On the spoke side of a bicycle's disc caliper, a rider turns this dial by hand to move the fixed pad; each twelfth of a turn should click and hold against vibration. Measure from the caliper's flat boss face. The dial must snap on and stay on a round aluminium rim, 25.8 mm across, from 1.1 to 2.1 mm above the face, with a 24.4 mm neck below it. The rim has a 0.6 mm chamfer on its upper edge and twelve notches, 0.15 mm deep and 1.5 mm in radius. A cap 18 mm across rises to 2.7 mm. The dial turns a star-shaped steel stem, 8.6 mm across with six flutes of 2.4 mm radius that leave 6.5 mm between opposite ones, that slides through it and ends 4.5 to 7 mm above the face. Spokes pass at 10.3 mm. On long descents the stem heats the dial's middle to about 140 °C. Number needed: 200,000 a year.

Heat picks the material. Acetal would be too soft at 140 °C, so the dial is moulded in PA6-GF30, which melts at about 220 °C.

Filled nylon bears little strain, so every snap is shallow. Twelve hooks, each 2.4 mm wide, catch 0.3 mm behind the rim, and slits let them spread. A window over each hook lets a pin of the mould form its upper face, so the tool needs no side slides.

Slits also cut six fingers into the rim. Two opposite ones carry a nose of 0.7 mm radius that sits in a notch with 0.05 mm of preload and lifts 0.2 mm between notches. Strain is estimated at 1.5 % when snapping on and 1 % at each click, so first mouldings need a click test.

A star hole with 0.15 mm of play drives the stem and lets it slide. The dial is 29.4 mm across with grip flutes, and ends 4.4 mm above the face, well short of the spokes.

The model, in CadQuery:

```python
"""Inboard dial. z runs towards the spokes, and the caliper's flat boss face lies at z = 13.3."""

import cadquery as cq

STAR_TIP = 4.3
STAR_ROOT = 3.25
STAR_FLUTE = 2.4
LIP_R = 12.9
LIP_FROM = 14.4
CLICK_DEPTH, CLICK_PRELOAD, NOSE_R = 0.15, 0.05, 0.7
DIAL_R, DIAL_BORE, DIAL_FROM, DIAL_ROOF, FINGER_ROOF, DIAL_FACE = 14.7, 13.15, 13.5, 16.3, 16.5, 17.3
FINGERS = 6
FINGER_HALF = 7
SLIT_W = 1.2
SLIT_ROOT = 10.5
DIAL_ROOM = [(0, DIAL_ROOF), (11.3, DIAL_ROOF), (11.9, FINGER_ROOF), (DIAL_BORE - 0.1, FINGER_ROOF, 0.3), (DIAL_BORE + 0.08, DIAL_FROM)]
HOOK_SLIT_W, HOOK_SLIT_ROOT = 0.7, 12
HOOK_TOP, HOOK_W, HOOK_CATCH = LIP_FROM - 0.1, 2.4, 0.3
HOOKS = [cq.Location((0, 0, 0), (0, 0, 1), 360 / FINGERS * (k + third / 3)) for k in range(FINGERS) for third in (1, 2)]


def outline(corners):
    """A polygon with a radius at each corner."""
    points = [c[:2] for c in corners]
    sketch = cq.Sketch().polygon(points + points[:1])
    for x, y, *radius in corners:
        if radius:
            sketch.reset().vertices(cq.selectors.NearestToPointSelector((x, y, 0))).fillet(radius[0])
    return sketch.reset()


def level(z):
    return cq.Workplane("XY", origin=(0, 0, z))


def turned(corners):
    """A body of revolution about z, from corners (r, z, radius)."""
    return cq.Workplane("XZ").placeSketch(outline(corners)).revolve(360, (0, 0, 0), (0, 1, 0))


def star(tip, root, flute):
    """A circle with six round flutes."""
    return cq.Sketch().circle(tip).parray(root + flute, 0, 360, 6).circle(flute, mode="s").reset()


def at_hooks(r):
    """The places at radius r in line with the hooks."""
    return [place * cq.Location((r, 0, 0)) for place in HOOKS]


def dial_windows():
    """The openings over the hooks."""
    return level(HOOK_TOP).pushPoints(at_hooks(DIAL_BORE - 0.45)).rect(1.3, HOOK_W + 0.2).extrude(4, taper=-1)


hook = (
    cq.Workplane("XZ")
    .polyline([(LIP_R - HOOK_CATCH, HOOK_TOP), (LIP_R - HOOK_CATCH, HOOK_TOP - 0.25), (LIP_R + 0.1, DIAL_FROM), (DIAL_BORE + 0.3, DIAL_FROM), (DIAL_BORE + 0.3, HOOK_TOP)])
    .close()
    .extrude(HOOK_W / 2, both=True)
)

dial = turned([(DIAL_R, DIAL_FROM), (DIAL_R - 0.1, DIAL_FACE, 0.5), (11.6, DIAL_FACE), (11.3, DIAL_FACE - 0.2), (7, DIAL_FACE - 0.2, 4),
               (4.8, DIAL_FACE + 0.4, 1), (0, DIAL_FACE + 0.4), *DIAL_ROOM])
dial = dial.cut(level(DIAL_ROOF).placeSketch(star(STAR_TIP + 0.15, STAR_ROOT + 0.15, STAR_FLUTE - 0.15)).extrude(2))
for place in HOOKS:
    dial = dial.union(hook.val().moved(place))
dial = dial.cut(dial_windows())

# grip flutes
dial = dial.cut(level(DIAL_FROM + 0.6).pushPoints(at_hooks(DIAL_R + 0.45)).circle(0.8).extrude(4, taper=-1))

slits = (
    level(DIAL_FROM)
    .polarArray(SLIT_ROOT + 3, FINGER_HALF, 360, FINGERS)
    .rect(6, SLIT_W)
    .polarArray(SLIT_ROOT + 3, -FINGER_HALF, 360, FINGERS)
    .rect(6, SLIT_W)
    .polarArray(HOOK_SLIT_ROOT + 2, 180 / FINGERS, 360, FINGERS)
    .rect(4, HOOK_SLIT_W)
    .extrude(4, taper=-0.7)
)
dial = dial.cut(slits)

# two opposite fingers have a nose
noses = (
    level(LIP_FROM)
    .polarArray(LIP_R - CLICK_DEPTH - CLICK_PRELOAD + NOSE_R, 0, 360, 2)
    .circle(NOSE_R)
    .extrude(DIAL_FACE - LIP_FROM - 0.5)
)
dial = dial.union(noses)

result = dial
```
